- We need 1,500 a year of the plate that holds the outer ring of a robot joint's output bearing in its seat and carries the output's shaft seal.
- Heights count from the bearing ring's front face, toward the output.
- Bearing seat: a 61 mm bore, whose surrounding face stands at 0.5 mm. That face has twelve M2 threads on a 65.2 mm circle.
- Midway between those threads, twelve cap screws with 4.5 mm heads sit on a 72 mm circle, in pockets of the same face. They must come out with the plate in place.
- Seal: 58 mm outside, 2.5 mm wide, running on a 53 mm land.
- The next link's flat face turns at 3.0 mm.
- Load: 38.3 N m of tilt, which lifts one side of the ring.
- Splashed with water.

The plate must press the ring before it meets the face around it. Its 60.96 mm spigot is 0.7 mm high in a seat 0.5 mm deep, so the spigot lands first, with 0.2 mm still open under the flange. The screws pull outside the ring, and before they are tight the thin flange tips and its rim closes that gap. They stand about midway between ring and rim, so the ring gets about half their force.

Tilt lifts the ring with about 4 × 38.3 / (12 × 0.061) = 209 N at the worst screw, and the lever over the rim doubles that to about 420 N in the screw. Tightened to 0.3 N m, an M2 screw pulls about 0.3 / (0.2 × 0.002) = 750 N. Half of that, 375 N, presses the ring, so it stays seated. The flange is only 1.8 mm thick, and the countersinks leave 1 mm of it under the heads, so I choose 7075. The plate ends at 2.5 mm, 0.5 mm short of the next link, and the seal fills its full height in a 58 mm bore. Anaerobic sealant between spigot and ring stops the water that creeps in under the flange.

The flange is 70.4 mm across and would cover part of the cap heads. Twelve scallops of 3 mm radius cut it back to a radius of 33.5 mm, which clears the heads by 0.25 mm. It is turned and parted from tube, then countersunk, scalloped and anodised.

The part in build123d (millimetres):

```python
"""Outer clamp. z counts toward the output, and the bearing ring's front face lies at z = 49.5."""

import math
from build123d import *

PILOT_PLAY = 0.04  # off the diameter of a spigot
CLAMP_GAP = 0.2  # under a plate that clamps a bearing ring
EDGE = 0.2
LEAD_IN = 0.3
CLEARANCE = {1.6: 1.8, 2: 2.2, 2.5: 2.9, 3: 3.4}
SINK = {2: 3.8, 3: 6.7}  # countersinks: M2 for small heads, M3 for ISO 10642
SUPPORT_Z = (46, 50)
NOTCH_WIDTH = 6
NOTCH_PCD = 73
FRONT_SCREWS = (72, 12, 0)  # M2.5
OUTER_CLAMP_SCREWS = (65.2, 12, 15)  # M2
ROLLER_BEARING = (50, 61, 5)
OUTPUT_SEAL = (53, 58, 2.5)
ROLLER_BEARING_Z = 44.5
CLAMP_END_Z, OUTER_CLAMP_D = 52, 70.4


def corners(section):
    """The corners of a closed section, with its chamfers cut."""
    points = []
    for before, here, after in zip([section[-1], *section], section, [*section[1:], section[0]]):
        if len(here) == 2:
            points.append(here)
            continue
        for other in (before, after):
            share = here[2] / math.dist(here[:2], other[:2])
            points.append(tuple(a + share * (b - a) for a, b in zip(here[:2], other)))
    return points


def turned(section):
    with BuildPart() as body:
        with BuildSketch(Plane.XZ):
            Polygon(*corners(section), align=None)
        revolve(axis=Axis.Z)
    return body.part


def angles(circle):
    """Even steps round a hole circle; a fourth number sets the last hole so far out of step."""
    _, count, first, skew = (*circle, 0)[:4]
    return [first + k * 360 / count + skew * (k == count - 1) for k in range(count)]


def places(circle, z, rear=False):
    """The places round a hole circle on the face at z; on a rear face they look toward -z."""
    return [Rot(0, 0, a) * Pos(circle[0] / 2, 0, z) * Rot(180 if rear else 0, 0, 0) for a in angles(circle)]


def bore_tool(*steps):
    """What a hole takes away under its face: (diameter, depth) from the mouth down."""
    return turned([(0, 0), *((d / 2, -depth) for d, depth in steps), (0, -steps[-1][1])])


def sunk_hole(thread, depth, sink=None):
    sink, d = sink or SINK[thread], CLEARANCE[thread]
    return bore_tool((sink, 0), (d, (sink - d) / 2), (d, depth))


CLAMP_Z = ROLLER_BEARING_Z + ROLLER_BEARING[2]
OUTER_CLAMP_SECTION = [
    (OUTPUT_SEAL[1] / 2, CLAMP_Z, EDGE), ((ROLLER_BEARING[1] - PILOT_PLAY) / 2, CLAMP_Z, EDGE),
    ((ROLLER_BEARING[1] - PILOT_PLAY) / 2, SUPPORT_Z[1] + CLAMP_GAP), (OUTER_CLAMP_D / 2, SUPPORT_Z[1] + CLAMP_GAP, EDGE),
    (OUTER_CLAMP_D / 2, CLAMP_END_Z, LEAD_IN), (OUTPUT_SEAL[1] / 2, CLAMP_END_Z, LEAD_IN),
]  # fmt: skip

with BuildPart() as clamp:
    add(turned(OUTER_CLAMP_SECTION))
    with PolarLocations(NOTCH_PCD / 2, *FRONT_SCREWS[1:]):
        Hole(NOTCH_WIDTH / 2)
    with Locations(places(OUTER_CLAMP_SCREWS, CLAMP_END_Z)):
        add(sunk_hole(2, CLAMP_END_Z - CLAMP_Z), mode=Mode.SUBTRACT)

result = clamp.part
```
